To firm up the heel of a prosthetic foot, the fitter pushes a soft filler by thumb, from behind, into the gap between two carbon springs 36 mm wide. Distances run rearward along the flat underside of the upper spring from its front edge: the lower spring touches it up to 38.6 mm, then curves away at 50 mm radius through 26 degrees and runs on straight. On the upper spring, at 66 mm, sits a button 10 mm in diameter and 2.5 mm high with a 7 mm neck. The gap closes by several millimetres at each heel strike and opens by 2 mm at toe-off, when the filler must not fall out; it works in sweat, and 1,000 a year are needed.

It has to be squeezed at every step, spring back and ignore sweat. Silicone does that, pressed in a two-part mould.

The wedge fills the gap from where it is about 1 mm high to 76 mm, and at 35.6 mm it stays just inside the springs' edges. Its underside copies the lower spring's curve. It is oversize by only 0.3 mm at the rear, running out to nothing at the tip, so a thumb can seat it.

That squeeze is gone when the gap opens by 2 mm, so the wedge hangs on the button. Its front is forked to lead the button in; a throat 0.5 mm tighter on each side lets it snap through into a seat with 0.1 mm of play. The rubber is soft enough to be stripped off the mould's own button.

The rear face is hollowed by 3 mm, which gives the squeezed silicone somewhere to go.

CAD program (CadQuery, mm):

```python
"""Heel wedge.

The origin is the front edge of the upper spring's underside; +Y runs rearward along that underside, and the wedge hangs below it, toward -Z.
BUTTON_Y and FORK_END are measured so. The side view is first laid out in the foot's own level y and upright z, where that edge lies at
MIDFOOT_AT: there WEDGE_TIP and WEDGE_END are y, and come to lie 48.6 and 76.2 from the edge.
"""

from math import cos, radians, sin, sqrt
import cadquery as cq

SLOPE = 12                  # of the upper spring's underside, which climbs to the rear
MIDFOOT_AT = (100.5, 14.2)  # y, z of the upper spring's lower front edge
HEEL_ARCH_R = 50
FALL_AT, FALL_ANGLE = (175, 18.3), 14
WEDGE_W, WEDGE_TIP, WEDGE_END, WEDGE_HOLLOW, WEDGE_LAND = 35.6, 148, 175, 3, 1.2
WEDGE_SQUEEZE = 0.3   # at its rear end, running out to nothing at the tip, so that a thumb seats it
BUTTON_Y, BUTTON_D, BUTTON_NECK, BUTTON_H, BUTTON_RIM = 66, 10, 7, 2.5, 0.6
BUTTON_PLAY, KEYHOLE_SNAP, FORK_END = 0.1, 0.5, 59


def way(angle):
    return cq.Vector(cos(radians(angle)), sin(radians(angle)))


def beside(line, distance):
    """The parallel, so far to the left."""
    return cq.Vector(line[0]) + way(line[1] + 90) * distance, line[1]


def meet(a, b):
    across = way(b[1] + 90)
    return cq.Vector(a[0]) + way(a[1]) * ((cq.Vector(b[0]) - cq.Vector(a[0])).dot(across) / way(a[1]).dot(across))


def upright(y):
    return (y, 0), 90


def both_sides(half):
    return half + [(-x, y) for x, y in reversed(half)]


JOINT = (MIDFOOT_AT, SLOPE)
FALL = (FALL_AT, -FALL_ANGLE)


def button(grow=0, room=0):
    """Half the button's section, from the upper spring down."""
    rim, neck, low = BUTTON_D / 2 + grow, BUTTON_NECK / 2 + grow, -BUTTON_H - room
    return [(0, low), (rim, low), (rim, BUTTON_RIM - BUTTON_H), (neck, 0)]


tip, top = meet(JOINT, upright(WEDGE_TIP)), meet(beside(JOINT, WEDGE_SQUEEZE), upright(WEDGE_END))
foot = meet(FALL, upright(WEDGE_END + 0.6))
upper, lower = top - cq.Vector(0, WEDGE_LAND), foot + cq.Vector(0, WEDGE_LAND)
centre = meet(beside(JOINT, -HEEL_ARCH_R), beside(FALL, -HEEL_ARCH_R))
arch_end = centre + way(90 - FALL_ANGLE) * HEEL_ARCH_R
toe = cq.Vector(WEDGE_TIP, centre.y + sqrt(HEEL_ARCH_R**2 - (WEDGE_TIP - centre.x) ** 2))
seat, throat = (half + [(half[-1][0], 1), (0, 1)] for half in (button(BUTTON_PLAY, 2 * BUTTON_PLAY), button(-KEYHOLE_SNAP, BUTTON_PLAY)))

wedge = (
    cq.Workplane("YZ")
    .moveTo(toe.x, toe.y)
    .lineTo(tip.x, tip.y)
    .lineTo(top.x, top.y)
    .lineTo(upper.x, upper.y)
    .sagittaArc((lower.x, lower.y), -WEDGE_HOLLOW)
    .lineTo(foot.x, foot.y)
    .lineTo(arch_end.x, arch_end.y)
    .radiusArc((toe.x, toe.y), -HEEL_ARCH_R)
    .close()
    .extrude(WEDGE_W / 2, both=True)
    .translate((0, -MIDFOOT_AT[0], -MIDFOOT_AT[1]))
    .rotate((0, 0, 0), (1, 0, 0), -SLOPE)
)

# keyhole: the button's seat, the throat through which it snaps, and a fork that leads it in
at_button = cq.Plane(origin=(0, BUTTON_Y, 0), xDir=(1, 0, 0), normal=(0, -1, 0))
seat_cut = cq.Workplane(at_button).polyline(seat).close().revolve(360, (0, 0, 0), (0, 1, 0))
throat_cut = cq.Workplane(at_button).polyline(both_sides(throat[1:-1])).close().extrude(BUTTON_Y)
fork = [(BUTTON_D, FORK_END - 3 * BUTTON_D), (BUTTON_D / 2 + 0.2, FORK_END)]
fork_cut = (
    cq.Workplane("XY")
    .polyline(both_sides(fork))
    .close()
    .extrude(10, both=True)
    .edges("|Z")
    .edges(">Y")
    .fillet(1)
)

result = wedge.cut(seat_cut).cut(throat_cut).cut(fork_cut)
```
